This shell closes a small quadcopter and holds its motors and boards down. Datum: floor, body centre, camera toward -y.
- X-shaped board below: top z 14.2, arm ends 4.85 radius, front edge cut back 1.1 over x ±6.2.
- Four 6 mm motors at x, y = ±16 end at z 19.5, each with a 2.2 mm nose 0.5 higher. Propeller hubs start at z 21.1.
- Screws of 1.2 mm thread come up at ±10.5, tips at z 17.4.
- Lower shell: rim z 13.4; loops at the arm tips, inner face 5.05 from each motor axis, openings 4.8 wide up to z 15.0.
- Upper board: top at z 17.5, to be held down at x 7.8, y ±7.6.
- An 11 mm wide memory card enters from +x between z 15.2 and 16.4.
- Lens: 4.6 mm, axis z 13.4, front at y -12.2.
- 200,000 a year; sections fill from 0.9 mm; lift is scarce.

Lift sets the wall, so the skin is ABS at 0.9 mm, the thinnest that fills. It is injection moulded with the parting line at the rim; the arm walls lean 6.5 degrees and the waist 3, which frees both sides of the mould.

A cap over each motor has its roof at z 19.7, 0.2 mm above the can, and a 4.3 mm hole for the nose. The cap's side wall thins to about 0.6 mm and the camera hood's mouth to 0.8, both under the limit and to be proved.

Screw bosses are 2.8 mm across with a 0.95 mm pilot, 0.8 of the thread. Lugs reach 0.15 mm under the loops and only locate. Two ribs come down onto the upper board. The card window is open to the rim, so it needs no slide. The front wall stops 0.1 mm above the lower shell, and the screws therefore clamp the board.

The part in FreeCAD (millimetres):

```python
"""Canopy."""

import math
import FreeCAD as App
import Part
from FreeCAD import Vector

MOTOR_PITCH = 32
REACH = MOTOR_PITCH / math.sqrt(2)
ARM_ANGLES = (315, 225, 135, 45)  # M1 front left, M2 front right, M3 rear right, M4 rear left
SEAM = 13.4  # the belly's rim and the flight board's underside
BOARD_T = 0.8
RIM = SEAM + BOARD_T  # the canopy's rim
WALL, BELLY_WALL = 0.9, 1  # as thin as ABS fills
PLAY = 0.2
POD_R, NECK_R = 4.85, 1.5
KNUCKLE_R, KNUCKLE_HALF = 8, 4.25  # the swell of an arm before its pod
HOLLOW_AT, HOLLOW_R = 12.2, 8.75  # the sweep from one arm to the next
WAIST = 11  # from the centre to the middle of a side
WAIST_CORNER = (13.9, 4.15)  # along and across an arm
WAIST_END, WAIST_BLEND = 0.6, 0.8  # the round on that corner, and the blend into the arm
ARM_LEAN, WAIST_LEAN = 6.5, 3
CROWN = [(0, 21.3), (5.8, 20.8), (12, 20), (20, 19.3), (29, 19.1)]
WAIST_CROWN = [(0, 19.9), (8, 19.5), (16, 18.2)]
ARM_SHOULDER, WAIST_SHOULDER = 1.7, 1.5
BADGE_R, BADGE_H = 5.8, 0.15
CAP_R, CAP_TOP, CAP_EDGE, CAP_HOLE_R = 3.6, 20.7, 0.55, 2.15
CAP_BLEND = 0.5
LUG_R, LUG_HALF, LUG_LAND, LUG_H = 5.22, 2.2, 0.3, 0.7  # 0.15 under a loop's bar, which the posts bear; the screws hold the shells
TONGUE_HALF, TONGUE_GAP = 6, 0.1  # the front wall comes down past the board and stops short of the belly, so the screws clamp the board
CARD_WINDOW_HALF, CARD_WINDOW_TOP = 6.2, 16.6
HOLD_RIB_L = 2.4  # two ribs keep the recorder board down on the card guide
BARREL = [(-9.2, 3.55, 3.6), (-10.5, 3.55, 3.6), (-11.6, 3.5, 3.1), (-12.7, 3.38, 2.35), (-13.7, 3.25, 2)]
BARREL_BORE, BARREL_BLEND = 4.9, 0.4
SCREW_PITCH = 21
SCREW_AT = SCREW_PITCH / math.sqrt(2)
SCREW_L = 5
SCREW_SEAT = SEAM - BELLY_WALL
PILOT = 0.95
BOSS_D = 2.8
MOTOR_D = 6
MOTOR_TOP = 19.5
MOTOR_SEAT_R = (MOTOR_D + PLAY) / 2
CAP_ROOF = MOTOR_TOP + PLAY
HEADER_H = 2.5
RECORDER_Z = RIM + HEADER_H
RECORDER_X = (-7.5, 9.5)
EAR_L = 3.4
GUIDE_POST = (6.7, 8.5)
UPPER_PEGS = [(RECORDER_X[1] - EAR_L / 2, side * sum(GUIDE_POST) / 2) for side in (1, -1)]
CAMERA_BACK = -7.75

ORIGIN, UP = Vector(0, 0, 0), Vector(0, 0, 1)


def tan(degrees):
    return math.tan(math.radians(degrees))


def polar(radius, degrees):
    return radius * math.cos(math.radians(degrees)), radius * math.sin(math.radians(degrees))


def on_arms(shape, along):
    """A copy of a shape on each arm, with x pointing outward."""
    return [shape.translated(Vector(along, 0, 0)).rotated(ORIGIN, UP, angle) for angle in ARM_ANGLES]


def toward(centre, target, radius):
    """The point at that distance from a centre, on the way to a target."""
    return centre + (target - centre).normalize() * radius


def point_on(edge, part):
    """The point at that part of the way along an edge."""
    return edge.valueAt(edge.FirstParameter + part * (edge.LastParameter - edge.FirstParameter))


def middle_of(edge):
    return point_on(edge, 0.5)


def unified(shape):
    """A shape whose faces and edges are whole, on surfaces of revolution too."""
    unify = Part.ShapeUpgrade.UnifySameDomain(shape, True, True, True)
    unify.allowInternalEdges(False)
    unify.build()
    return unify.shape()


def four_sides(side):
    """The outline of four copies of a line that runs from one arm to the next."""
    return Part.Wire([edge.rotated(ORIGIN, UP, angle) for angle in reversed(ARM_ANGLES) for edge in side])


def arm_plan(inset):
    """The X of arms and pods, as arcs that run into each other."""
    pod, hollow = Vector(REACH, 0, 0), Vector(HOLLOW_AT, HOLLOW_AT, 0)
    down = HOLLOW_AT - KNUCKLE_HALF + KNUCKLE_R
    knuckle = hollow + Vector(math.sqrt((HOLLOW_R + KNUCKLE_R) ** 2 - down**2), -down, 0)
    near, far, apart = POD_R + NECK_R, KNUCKLE_R + NECK_R, (knuckle - pod).Length
    turn = math.degrees(math.acos((near**2 + apart**2 - far**2) / (2 * near * apart)))
    neck = pod + App.Rotation(UP, -turn).multVec((knuckle - pod).normalize()) * near
    a = toward(pod, neck, POD_R - inset)
    b = toward(knuckle, neck, KNUCKLE_R - inset)
    c = toward(hollow, knuckle, HOLLOW_R + inset)
    middle = toward(hollow, ORIGIN, HOLLOW_R + inset)
    half = [a, toward(neck, (a + b) * 0.5, NECK_R + inset), b, toward(knuckle, (b + c) * 0.5, KNUCKLE_R - inset), c]
    points = [Vector(a.x, -a.y, 0), Vector(REACH + POD_R - inset, 0, 0), *half, middle]
    points += [Vector(p.y, p.x, 0) for p in reversed(half)]
    return four_sides([Part.Arc(*points[k:k + 3]).toShape() for k in range(0, len(points) - 1, 2)])


def waist_plan(inset):
    """The four hollow sides between the arms."""
    along, across = WAIST_CORNER[0] - inset, WAIST_CORNER[1] - 0.85 * inset
    corner = Vector(along, across, 0)
    return four_sides([
        Part.makeLine(Vector(along, -across, 0), corner),
        Part.Arc(corner, Vector(*polar(WAIST - inset, 45), 0), Vector(across, along, 0)).toShape(),
    ])


def leaning(plan, inset, lean, rim, start, end):
    """A plan carried from one height up to another, leaning in as it leaves the rim."""
    return Part.makeLoft([plan(inset + (z - rim) * tan(lean)).translated(Vector(0, 0, z)) for z in (start, end)], True, True)


def rounded_rectangle(width, length, corner, z):
    x, y = width / 2 - corner, length / 2 - corner
    corners = [
        [Vector(cx, cy, z) + Vector(*polar(corner, 90 * k + angle), 0) for angle in (0, 45, 90)]
        for k, (cx, cy) in enumerate(((x, y), (-x, y), (-x, -y), (x, -y)))
    ]
    edges = []
    for k, points in enumerate(corners):
        edges.append(Part.Arc(*points).toShape())
        edges.append(Part.makeLine(points[2], corners[(k + 1) % 4][0]))
    return Part.Wire(edges)


def tapered(width, length, corner, start, end, draft):
    """A block with round corners, of that size at start and narrower toward end."""
    sections = []
    for z, less in ((start, 0), (end, abs(end - start) * tan(draft))):
        sections.append(rounded_rectangle(width - 2 * less, length - 2 * less, corner - less / 2, z))
    return Part.makeLoft(sections, True, True)


def turned(points):
    """A solid of revolution about z from its (r, z) corners."""
    corners = [Vector(-r, 0, z) for r, z in points]
    return Part.Face(Part.makePolygon(corners + corners[:1])).revolve(ORIGIN, UP, 360)


def under_crown(profile, lower):
    """All that lies under a smooth crown."""
    points = [Vector(r, 0, z - lower) for r, z in profile]
    crown = Part.BSplineCurve()
    crown.interpolate(Points=points, InitialTangent=Vector(1, 0, 0), FinalTangent=points[-1] - points[-2])
    rest = Part.makePolygon([points[-1], Vector(points[-1].x, 0, 0), ORIGIN, points[0]])
    return Part.Face(Part.Wire([crown.toShape(), *rest.Edges])).revolve(ORIGIN, UP, 360)


def crown_edges(part):
    """The edges in which a crown meets the walls."""
    edges = [e for e in part.Edges if not e.Degenerated]
    return [e for e in edges if min(v.Z for v in e.Vertexes) > RIM and math.hypot(middle_of(e).x, middle_of(e).y) > BADGE_R + 1]


def round_ends(waist, rim):
    """A waist with a round on the faces in which it ends at the arms; its rim, at that height, stays sharp."""
    ends = [f for f in waist.Faces if abs(abs(f.CenterOfMass.x) - abs(f.CenterOfMass.y)) < 0.5 < abs(f.CenterOfMass.x)]
    return waist.makeFillet(WAIST_END, [e for face in ends for e in face.Edges if abs(middle_of(e).z - rim) > 0.1])


def blended(body, features, radius, rim):
    """A body with features joined to it by a fillet, which runs out at the rim."""
    joined = unified(body.multiFuse(features))
    old = Part.makeCompound([e for shape in [body, *features] for e in shape.Edges if not e.Degenerated])
    seams = []
    for edge in joined.Edges:
        if edge.Degenerated or abs(middle_of(edge).z - rim) <= 0.1:
            continue
        if any(Part.Vertex(point_on(edge, part)).distToShape(old)[0] > 0.001 for part in (0.3, 0.6)):
            seams.append(edge)
    return unified(joined.makeFillet(radius, seams))


def barrel(rim):
    """The camera barrel, squarish at its root and round at its mouth: what a shell has of it over that height."""
    rays = [polar(1, 15 * k + 84) for k in range(24)]
    sections = []
    for y, half, fullness in BARREL:
        sizes = [half / (abs(a) ** fullness + abs(b) ** fullness) ** (1 / fullness) for a, b in rays]
        outline = Part.BSplineCurve()
        outline.interpolate(Points=[Vector(a * s, y, SEAM + b * s) for (a, b), s in zip(rays, sizes)], PeriodicFlag=True)
        sections.append(Part.Wire([outline.toShape()]))
    hood = Part.makeLoft(sections, True, False, False, 8)
    return hood.common(Part.makeBox(100, 100, 100, Vector(-50, -50, rim)))


def lens_bore():
    return Part.makeCylinder(BARREL_BORE / 2, CAMERA_BACK - BARREL[-1][0] + 0.5, Vector(0, CAMERA_BACK, SEAM), Vector(0, -1, 0))


def canopy_body(inset):
    """Arms and waist of the canopy, inset from its skin."""
    arms = unified(leaning(arm_plan, inset, ARM_LEAN, RIM, SEAM - 1, CROWN[0][1] + 1).common(under_crown(CROWN, inset)))
    arms = unified(arms.makeFillet(ARM_SHOULDER - inset, crown_edges(arms)))
    waist = unified(leaning(waist_plan, inset, WAIST_LEAN, RIM, SEAM - 1, CROWN[0][1]).common(under_crown(WAIST_CROWN, inset)))
    sides = [e for e in crown_edges(waist) if abs(abs(middle_of(e).x) - abs(middle_of(e).y)) > 1]
    waist = unified(waist.makeFillet(max(WAIST_SHOULDER - inset, 0.7), sides))
    return [arms, waist]


def under_canopy():
    """All that lies below the canopy's rim, which steps down at the front."""
    tongue = tapered(2 * TONGUE_HALF, 24, 1, RIM, SEAM + TONGUE_GAP, 3).translated(Vector(0, -18, 0))
    return Part.makeBox(100, 100, 30, Vector(-50, -50, RIM - 30)).cut(tongue)


def canopy_skin():
    cap = turned([(0, RIM + 2), (CAP_R + 0.3, RIM + 2), (CAP_R - 0.04, CAP_TOP), (0, CAP_TOP)])
    cap = cap.makeFillet(CAP_EDGE, [e for e in cap.Edges if e.CenterOfMass.z > CAP_TOP - 0.01])
    lug = turned([(POD_R - 0.5, SEAM), (LUG_R + 0.01, SEAM), (LUG_R, RIM + LUG_LAND), (POD_R - 0.5, RIM + LUG_H + 0.3)])
    lug = lug.common(Part.makeBox(LUG_R + 1, 2 * LUG_HALF, 50, Vector(0, -LUG_HALF, -25)))
    badge = under_crown(CROWN, -BADGE_H).common(Part.makeCone(BADGE_R + 0.3, BADGE_R - 0.6, 3, Vector(0, 0, CROWN[0][1] - 1.5)))
    body, waist = canopy_body(0)
    for features, radius in (
        ([round_ends(waist, SEAM - 1)], WAIST_BLEND),
        ([barrel(SEAM - 1)], BARREL_BLEND),
        (on_arms(cap, REACH), CAP_BLEND),
    ):
        body = blended(body, features, radius, SEAM - 1)
    return unified(body.multiFuse([badge, *on_arms(lug, REACH)]).cut(under_canopy()))


def canopy_room():
    """The canopy's inside, with the openings that run out at its rim."""
    seat = turned([(0, RIM + 1), (MOTOR_SEAT_R + 0.06, RIM + 1), (MOTOR_SEAT_R, CAP_ROOF - 0.4), (MOTOR_SEAT_R - 0.4, CAP_ROOF), (CAP_HOLE_R + 0.02, CAP_ROOF), (CAP_HOLE_R, CAP_TOP), (0, CAP_TOP)])
    floor = SCREW_SEAT + SCREW_L + 0.9
    boss = turned([(0, floor), (PILOT / 2, floor), (PILOT / 2, RIM + 0.2), (PILOT / 2 + 0.2, RIM), (BOSS_D / 2, RIM), (BOSS_D / 2 + 0.1, CAP_TOP), (0, CAP_TOP)])
    arms, waist = canopy_body(WALL)
    room = unified(arms.multiFuse([waist, *on_arms(seat, REACH)]))
    for screw_boss in on_arms(boss, SCREW_AT):  # screw bosses
        room = room.cut(screw_boss)
    rib = tapered(HOLD_RIB_L, WALL, 0.3, RECORDER_Z + BOARD_T, CAP_TOP, -1)
    for x, y in UPPER_PEGS:
        room = room.cut(rib.translated(Vector(x, y, 0)))
    # window for a microSD card
    window = tapered(6, 2 * CARD_WINDOW_HALF + 0.2, 0.4, SEAM, CARD_WINDOW_TOP, 3).translated(Vector(WAIST, 0, 0))
    return unified(room.multiFuse([lens_bore(), window]))


result = unified(canopy_skin().cut(canopy_room()))
Part.show(result)
```
